Behind the suction slot of a pool robot, the underside stands 22 mm above the ground, and too much water would slip in from the rear. This part must close most of that gap over about 250 mm of width, yet give way to steps and stones in both directions of travel.

From the robot's middle and the tracks' underside, the flat mounting face lies at z 22, from y 65 back to y 82. It has three 4 mm pegs at x -45, 0 and 45, and two screwed clamps with 6.8 mm collars at x ±92, all at y 73. Frame feet reach inward to x ±114.5 as far back as y 85. A brush of 102 mm diameter turns about y 142.5, z 45. Chlorinated water; 20,000 a year.

Something that must bend over stones and spring back is best soft throughout, so it is a moulded TPE strip, 1.5 mm thick, with no hinge.

The front part lies flat on the mounting face. It is 220 mm wide, which keeps it 4.5 mm clear of the feet on each side. Behind them it widens to 254 mm and slopes down to about 7 mm above the ground, so the gap shrinks from 22 to 7 mm. The lip ends at y 103, about 3 mm short of the brush's fins.

The peg holes grip the pegs, so that the strip stays up while the clamps are fitted, and its middle stays up between them afterwards. A hole moulded in soft TPE easily varies by 0.1 mm, so one of 3.95 mm, only 0.05 mm smaller than its peg, couldn't be relied on to grip. The holes are therefore 3.5 mm, and stretch by about 14% over the pegs. The clamps' collars pass through 7 mm holes and stop on the hull, so the screws cannot crush the soft material.

The part in CadQuery (millimetres):

```python
"""Skirt."""

import cadquery as cq

THIN = 2.5
SUMP, SUMP_Z = (128, -84, 82), 22  # the hull's flat underside: half width, front, back; its height
SKIRT_T, SKIRT_Y, RETAINER_X = 1.5, 73, 92


def both_sides(half):
    return half + [(-x, y) for x, y in reversed(half)]


low, knee = SUMP_Z - SKIRT_T, SUMP[2] + 3

outline = (
    cq.Workplane("XY")
    .polyline(both_sides([(110, 66), (110, 87), (127, 87), (127, 110)]))
    .close()
    .extrude(30)
)

skirt = (
    cq.Workplane("YZ")  # sketch in (y, z), depth along x
    .polyline([(66, SUMP_Z), (knee, SUMP_Z), (103, 8), (102, 6.9), (knee - 0.5, low), (66, low)])
    .close()
    .extrude(130, both=True)
    .edges(cq.selectors.NearestToPointSelector((0, knee, SUMP_Z)))
    .fillet(4)
    .edges(cq.selectors.NearestToPointSelector((0, knee - 0.5, low)))
    .fillet(THIN)
    .intersect(outline)
)

skirt = (
    skirt.faces(">Z")
    .workplane(origin=(0, 0, SUMP_Z))
    .pushPoints([(x, SKIRT_Y) for x in (-45, 0, 45)])
    .hole(3.5)  # stretched over the hull's 4 mm pegs
    .pushPoints([(s * RETAINER_X, SKIRT_Y) for s in (-1, 1)])
    .hole(7)
)

result = skirt
```
